At each end of a fan's bearing housing, something must hold the next hub 8 mm away from the bearing. The shaft is 25 mm in diameter. On one side is the inner ring of a 6205 bearing, whose face is 33.6 mm across; just outside it lies a rubber seal that doesn't turn. On the other side is a hub face of 40 mm at one end of the shaft and 50 mm at the other. A keyway 8 mm wide and 3.3 mm deep runs out through each hub's face from its 25 mm bore.

The stack turns at 2,455 r/min and is clamped with up to 25 kN. Keys elsewhere carry the torque. Damp air and spray mist reach it. The same piece should serve both ends, 400 a year in all.

The piece is a plain ring in compression, so it is turned from S235 bar, parted off and faced to length. Facing matters more than the diameters, because faces out of parallel would bend the shaft when the stack is clamped. Zinc plating handles the damp.

The outside is 33 mm, just inside the inner ring's 33.6 mm, so it backs the ring without touching the seal. The bore is 25.2 mm: it slides on freely and leaves location to the faces.

Both ends need 8 mm, so one length serves, and the ring can't be fitted the wrong way round.

After 0.5 mm chamfers the contact face runs from 26.2 to 32 mm, or 265 mm². The hub's keyway takes 23 mm² of that, which leaves 242 mm². The clamp gives 25,000 / 242 = 103 MPa, below the steel's yield of 235 MPa.

The model, in OpenSCAD:

```openscad
// Fan collar.

$fn = 96;

COLLAR_L = 8;

outside = 33;
inside = 25.2;
edge = 0.5;

// The section of a turned ring, from its diameters, with every corner chamfered.
module half_section(outside, inside, length, edge) {
    ro = outside / 2;
    ri = inside / 2;
    polygon([
        [ri + edge, 0],
        [ro - edge, 0],
        [ro, edge],
        [ro, length - edge],
        [ro - edge, length],
        [ri + edge, length],
        [ri, length - edge],
        [ri, edge]
    ]);
}

rotate_extrude()
    half_section(outside, inside, COLLAR_L, edge);
```
